This piece carries a computer module in the sealed box of a robotic mower, takes its 8 W to the outside air, and closes the window through which the heat leaves.

- Datum: the upper face of the box's floor, which is 3.5 thick, at the middle of the window. The window is 56 x 88.
- Four spacers, 1.3 high and 7 across, stand on the floor on a pattern of 44 x 104, each with a hole for a 4.2 mm screw. A foam gasket lies round them and round the window.
- The module's underside lies at z = 9.5, held by four M3 screws on 48 x 77.
- Its chip, 24 x 24, hangs from the middle down to z = 7.1. A soft thermal pad, 24 x 24 x 1.25, goes under it and wants a squeeze of a fifth.
- Below the floor there is room down to z = -35, in open air with wet grass and hose water.
- 50,000 a year.

Fins, seat, posts and cover plate in one piece leave no joint in the heat's path, and die casting forms them together. Aluminium A380 casts and conducts well; only the four M3 threads are cut afterwards.

The plate is 68 x 116 x 3 and rests on the spacers. Eight fins pass through the window to z = -27.5. They are 54 long, and taper from 3.8 to 1.8 to leave the die. Their surface is 8 × 3,310 mm² = 0.0265 m². At an assumed 10 W/m²K, 8 W warm them by 30 K; this is to be tested.

The seat lies 1.0 below the chip, to squeeze the pad by a fifth, and a low frame keeps the pad within 2 of its place. A soft pad gives way only sideways, and the frame reaches 0.4 above the chip's underside. In a close frame, 24.2 across inside, the pad's 24 × 24 × 1.25 = 720 mm³ would find a room of only 24.2 × 24.2 × 1.0 = 586 mm³, and couldn't be squeezed so far. The frame is therefore 28 across inside, on a block of 33. The room is 28 × 28 × 1.0 = 784 mm³, and the chip clears the frame by 2 all round. The module's posts continue under the plate, so the threaded holes end blind and let no water in.

CAD program (build123d, mm):

```python
"""Heat spreader. Carries the computer module, and shuts the window in the box's floor. Its fins, 0.027 m2, hang in the open air: at an assumed 10 W/m2K, 8 W warm them by 30 K.
The origin lies 129.5 below the brief's datum, so the floor's upper face is at z = 129.5 here; z points up in both."""

import math
from build123d import *

HULL = 3.5  # the box's floor
WALL = 3  # the plate
DRAFT = 1
SCREW_CLEAR = 4.6
FLOOR_Z = 126
VISION_Z = 139
VISION_HOLES = (48, 77)
CHIP = (24, 24, 2.4)
THERMAL_PAD = 1.25
SPREADER, SPREADER_WINDOW, SPREADER_HOLES, FINS, FIN_PITCH, FIN_Z, MODULE_THREAD = (68, 116), (56, 88), (44, 104), 8, 11, 102, 6
CUT = Mode.SUBTRACT


def tan(degrees):
    return math.tan(math.radians(degrees))


def oblong(long, wide, radius=0, x=0, y=0):
    return [(x + a * long / 2, y + b * wide / 2, radius) for a, b in ((1, -1), (1, 1), (-1, 1), (-1, -1))]


def outline(corners, z=0, inset=0, at=Plane.XY):
    """A closed wire through corners (x, y, radius), moved inward by inset."""
    spots = [Vector(c[0], c[1], z) for c in corners]
    hand = math.copysign(1, sum(a.X * b.Y - b.X * a.Y for a, b in zip(spots, spots[1:] + spots[:1])))
    bends = []
    for k, corner in enumerate(corners):
        u, v = (spots[k] - spots[k - 1]).normalized(), (spots[(k + 1) % len(spots)] - spots[k]).normalized()
        turn, left = math.atan2(u.cross(v).Z, u.dot(v)), Vector(-u.Y, u.X)
        tip = spots[k] + (left + Vector(-v.Y, v.X)) * (hand * inset / (1 + u.dot(v)))
        radius = max(corner[2] - inset * hand * math.copysign(1, turn), 0.3) if corner[2:] and corner[2] else 0
        run = radius * math.tan(abs(turn) / 2)
        centre = tip - u * run + left * math.copysign(radius, turn)
        bends.append((tip - u * run, centre + (tip - centre).normalized() * radius, tip + v * run) if radius else (tip,))
    edges = []
    for bend, after in zip(bends, bends[1:] + bends[:1]):
        edges += [Edge.make_three_point_arc(*bend)] if bend[1:] else []
        edges.append(Edge.make_line(bend[-1], after[0]))
    return at * Wire(edges)


def stack(corners, levels, at=Plane.XY):
    """A ruled solid through one outline at levels (z, inset)."""
    return Solid.make_loft([outline(corners, z, inset, at) for z, inset in levels], ruled=True)


def prism(corners, z0, z1, draft=DRAFT, inset=0, at=Plane.XY):
    """The outline holds at z0 and narrows toward z1 by the draft."""
    if not draft:
        return Solid.extrude(Face(outline(corners, z0, inset, at)), at.z_dir * (z1 - z0))
    return stack(corners, [(z0, inset), (z1, inset + abs(z1 - z0) * tan(draft))], at)


def cone(d, z0, z1, spot=(0, 0), draft=DRAFT, at=Plane.XY):
    """A boss or a core pin: d across at z0, and narrowing toward z1."""
    high, foot = abs(z1 - z0), Plane(at.from_local_coords((*spot[:2], z0)), at.x_dir, at.z_dir * math.copysign(1, z1 - z0))
    return Solid.make_cone(d / 2, d / 2 - high * tan(draft), high, foot) if draft else Solid.make_cylinder(d / 2, high, foot)


def turned(profile, spot=(0, 0)):
    """A profile (r, z, corner radius) revolved about an upright axis."""
    return Pos(*spot) * Solid.revolve(Face(outline(profile, at=Plane.XZ)), 360, Axis.Z)


FLOOR_TOP = FLOOR_Z + HULL
SPREADER_Z = FLOOR_TOP + 1.3


def spreader_casting():
    top, seat = SPREADER_Z + WALL, VISION_Z - CHIP[2] - 0.8 * THERMAL_PAD
    with BuildPart() as casting:
        add(prism(oblong(*SPREADER, 5), SPREADER_Z, top, 2))
        add([cone(7, z, tip, spot, 2) for spot in oblong(*VISION_HOLES) for z, tip in ((top, VISION_Z), (SPREADER_Z, FLOOR_Z + 1))] + [prism(oblong(33, 33, 2), top, seat + 1.4, 3)])
        add(prism(oblong(CHIP[0] + 4, CHIP[1] + 4), seat, seat + 1.4, -3), mode=CUT)  # frames the thermal pad, with room for it to spread
        add([prism(oblong(SPREADER_WINDOW[0] - 2, 3.8, 0, 0, (k - (FINS - 1) / 2) * FIN_PITCH), SPREADER_Z, FIN_Z, 2) for k in range(FINS)])
        add([cone(SCREW_CLEAR, SPREADER_Z, top, spot, -2) for spot in oblong(*SPREADER_HOLES)], mode=CUT)
    return casting.part


with BuildPart() as spreader:
    add(spreader_casting())
    add([Pos(0, 0, VISION_Z) * turned([(0, 0), (1.5, 0), (1.5, -MODULE_THREAD), (1.25, -MODULE_THREAD), (1.25, -MODULE_THREAD - 2), (0, -MODULE_THREAD - 2.75)], spot[:2]) for spot in oblong(*VISION_HOLES)], mode=CUT)

result = spreader.part
```
